Where the returning belt of a conveyor runs over a support roller, a hand from below could be drawn in between the two; design the guard for one such roller, 200 a year. From the roller's axis, the roller is 32 mm in diameter and 128 mm long, the 120 mm wide belt passes 16 mm up, and the bed's side walls stand 67.5 mm to each side and end 22 mm down, below which nothing may hang. The fixed axle is held by an M8 bolt through each wall and stops 2 mm short of it. Wood dust drops from the belt, and the guard carries no load but a hand's touch.

Fingers can come from below and from both sides along the belt, so the guard is a tray round the roller: 60 × 135 mm and 34 mm high. It is laser-cut from 2 mm galvanised sheet and folded up on four sides. The corners stay open, so there is no welding, and the zinc needs no paint.

The floor lies 3 mm under the roller, and its underside is 21 mm below the axis, 1 mm inside the limit. The long sides end 13 mm up, 3 mm under the belt, which is too little for a finger.

The end flanges fill the 2 mm between axle and walls. The axle's own bolts pass through their 8.5 mm holes and clamp them, so the tray needs no fasteners of its own.

A closed tray would fill with dust until it rubbed on the roller. Two slots in the floor, 100 × 4 mm, let the dust fall out and still keep fingers out.

CAD program (CadQuery, mm):

```python
"""Nip guard."""

import cadquery as cq

BED_W = 140
BED_T = 2.5
WEB_IN = BED_W / 2 - BED_T
ROLLER_D = 32
NIP_W, NIP_T, NIP_GAP, NIP_HOLE, NIP_SLOT, NIP_SLOT_PITCH = 60, 2, 3, 8.5, (100, 4), 30  # finger guard round a return roller
NIP_BOTTOM, NIP_TOP = ROLLER_D / 2 + NIP_GAP + NIP_T, ROLLER_D / 2 - NIP_GAP  # from the roller's axis
NIP_FLOOR = (NIP_W - 4 * NIP_T, 2 * WEB_IN - 4 * NIP_T)  # between its four bends


def dust_slots():
    return (
        cq.Workplane("XY")
        .rarray(NIP_SLOT_PITCH, 1, 2, 1)
        .slot2D(*NIP_SLOT, angle=90)
        .extrude(-NIP_BOTTOM)
    )


def make_channel(across, along):
    """A floor with two walls bent up from it, running along Y."""
    height = NIP_TOP + NIP_BOTTOM
    outer = (
        cq.Workplane("XY", origin=(0, 0, -NIP_BOTTOM))
        .box(across + 4 * NIP_T, along, height, centered=(True, True, False))
        .edges("<Z and |Y")
        .fillet(2 * NIP_T)
    )
    inner = (
        cq.Workplane("XY", origin=(0, 0, -NIP_BOTTOM + NIP_T))
        .box(across + 2 * NIP_T, along, height - NIP_T, centered=(True, True, False))
        .edges("<Z and |Y")
        .fillet(NIP_T)
    )
    return outer.cut(inner)


def make_nip_guard():
    """A tray that keeps fingers from between belt and roller; the axle's bolts clamp its ends to the webs."""
    sides = make_channel(*NIP_FLOOR)
    ends = make_channel(*NIP_FLOOR[::-1]).rotate((0, 0, 0), (0, 0, 1), 90)
    bolt_holes = cq.Workplane("XZ").circle(NIP_HOLE / 2).extrude(BED_W / 2, both=True)
    return sides.union(ends).cut(bolt_holes).cut(dust_slots())


result = make_nip_guard()
```
